Two of these sit on a stepper motor's shaft with a ring magnet between them, and carry its flux to the stator.

- Stator: bore 23 mm, 16.8 mm long, teeth about 0.57 mm wide at 7.2° pitch. Radial gap 0.05 to 0.10 mm.
- The two cores and the 1.3 mm magnet together must not be longer than the stator.
- Shaft: plain seat Ø5.2 mm, with a 4 mm long knurl of 5.24 to 5.28 mm over its crests in the middle of the core's length.
- Magnet: Ø22 mm, bore 5.5 mm, bonded to one face.
- The second core must be pressed on half a tooth round from the first, within the press's own guidance.
- Torque 0.11 N·m each, at up to 1,000 rpm.
- Wanted: 1,000,000 a year.

The flux here changes with every step, so the core is laminated: 0.35 mm electrical steel, stamped and interlocked in the die. The stator's length less the magnet leaves 7.75 mm a core, and 22 sheets make 7.7 mm.

Fifty teeth match the 7.2° pitch. The grooves are 0.87 mm wide and 0.5 mm deep, which leaves teeth as wide as the stator's.

The outside is 22.86 mm for a 0.07 mm gap. Stamping alone can't hold that, so the tips carry stock and are ground after pressing, true to the shaft.

The bore stays as stamped at 5.2 mm. It is a close fit on the plain seat and 0.01 to 0.09 mm tight on the knurl, which must hold 42 N at the bore; the loose end needs a torque test. Two Ø2 holes on a 12 mm circle take pins in the press, which set the half-tooth turn between the cores.

The part in CadQuery (millimetres):

```python
"""Rotor core. The magnet makes one core north and the other south. Pins of the press in the index holes set them half a tooth apart."""

import cadquery as cq

SHEET = 0.35
BORE_D = 23
GROOVE_W, GROOVE_DEPTH = 0.87, 0.5
ROTOR_TEETH, CORE_SHEETS, AIR_GAP = 50, 22, 0.07
CORE_SEAT_D = 5.2
INDEX_D, INDEX_CIRCLE = 2, 12  # holes for the pins of the press
ROTOR_D, CORE_T = BORE_D - 2 * AIR_GAP, SHEET * CORE_SHEETS
stock = 0

core = (
    cq.Workplane("XY")
    .circle(ROTOR_D / 2 + stock)
    .circle(CORE_SEAT_D / 2)
    .extrude(CORE_T)
    .polarArray(ROTOR_D / 2, 0, 360, ROTOR_TEETH)
    .slot2D(2 * GROOVE_DEPTH, GROOVE_W)
    .cutBlind(CORE_T)
    .polarArray(INDEX_CIRCLE / 2, 0, 360, 2)
    .circle(INDEX_D / 2)
    .cutBlind(CORE_T)
)

result = core
```
